Two brake leads, each 1.1 mm thick, have to get from the back of a servo motor to the brake in front without touching the winding or anything that turns. Design the guide for them.

All positions are from the motor's mounting face and axis, along the top. The stator yoke offers a hole of 3.6 mm at radius 54.4, from z = 80.5 to 130.5. A circuit board starts at z = 144. The winding and its bobbins start at z = 71.5 and stay below radius 50.5. In front, the brake has a flat at height 45 from z = 32 to 60. Its armature, radius 44.5, turns just behind that. The ring outside leaves a channel at least 4.6 wide up to radius 49.55 as far as z = 60. Behind that its whole bore opens, to radius 51.3 at z = 60.5 and 52.4 at z = 61.5. From z = 64 there is a second channel at least 5 wide, whose roof rises from radius 56 to 56.35 at z = 76.

The guide goes in from the front of the bare stator and is fixed there by the winding resin. It sees 145 °C. One per motor, 5,000 a year.

A soft sleeve could sag on to the armature, so the guide must hold its own shape. I use stainless capillary tube, 304, 3.5 mm outside with a 0.25 wall. It slips into the 3.6 hole, and its 3.0 bore takes the two leads side by side, 2.2 mm together.

The way in front and the way through the yoke differ by 6.8 mm in height, so the tube is bent to an S. The front leg runs at radius 47.6, which leaves 0.85 over the brake's flat, 1.35 over the armature and 0.2 under the channel's roof. Two bends of 30° then lift it to 54.4 before it reaches the yoke. Their radius is 10.5, three times the diameter, so that the thin wall doesn't buckle.

The rear leg is straight for about 63 mm, so it can be pushed right through the 50 mm core. It ends at z = 140, 4 mm short of the board.

The round hole doesn't set the tube's angle. The front channel leaves 0.55 on each side of the tube, which a turn of 4.6° uses up, so a jig holds the tube upright within 2°, and at its depth, until the resin has set. Those 2° move the front leg 0.24 aside and leave 0.31.

Cut square, the edge of so thin a steel wall can chafe through the leads' insulation. So both ends are deburred, and their inner edges rounded by 0.1, before the leads are drawn in.

The model, in FreeCAD:

```python
"""Lead tube."""

import math
import FreeCAD as App
import Part
from FreeCAD import Vector

TUBE_D, TUBE_WALL, TUBE_R, Z_TUBE = 3.5, 0.25, (47.6, 54.4), (31, 140)  # it carries the brake's leads past armature and winding
TUBE_BEND, TUBE_BEND_R, Z_TUBE_BEND = 30, 3 * TUBE_D, 62
TUBE_EDGE_R = 0.1  # inside both ends, which are deburred, so that they don't chafe the leads


def tan(degrees):
    return math.tan(math.radians(degrees))


TUBE_SLANT = (TUBE_R[1] - TUBE_R[0]) / tan(TUBE_BEND)
TUBE_CORNERS = [
    Vector(0, TUBE_R[0], Z_TUBE[0]),
    Vector(0, TUBE_R[0], Z_TUBE_BEND),
    Vector(0, TUBE_R[1], Z_TUBE_BEND + TUBE_SLANT),
    Vector(0, TUBE_R[1], Z_TUBE[1]),
]

# centre line, with an arc tangent to both legs at each bend
tangent = TUBE_BEND_R * tan(TUBE_BEND / 2)
sagitta = TUBE_BEND_R / math.cos(math.radians(TUBE_BEND / 2)) - TUBE_BEND_R
edges = []
start = TUBE_CORNERS[0]
for before, corner, after in zip(TUBE_CORNERS, TUBE_CORNERS[1:], TUBE_CORNERS[2:]):
    back = (before - corner).normalize()
    ahead = (after - corner).normalize()
    arc_start = corner + back * tangent
    arc_middle = corner + (back + ahead).normalize() * sagitta
    arc_end = corner + ahead * tangent
    edges.append(Part.LineSegment(start, arc_start).toShape())
    edges.append(Part.Arc(arc_start, arc_middle, arc_end).toShape())
    start = arc_end
edges.append(Part.LineSegment(start, TUBE_CORNERS[-1]).toShape())
path = Part.Wire(edges)


def rod(radius):
    profile = Part.Wire([Part.makeCircle(radius, TUBE_CORNERS[0])])
    return path.makePipeShell([profile], True, False)


lead_tube = rod(TUBE_D / 2).cut(rod(TUBE_D / 2 - TUBE_WALL))
ends = [
    edge
    for edge in lead_tube.Edges
    if min(abs(edge.CenterOfMass.z - z) for z in Z_TUBE) < 1e-3
    and edge.Length < math.pi * (TUBE_D - TUBE_WALL)  # the bore's edge, not the outer one
]
lead_tube = lead_tube.makeFillet(TUBE_EDGE_R, ends)

result = lead_tube
Part.show(result)
```
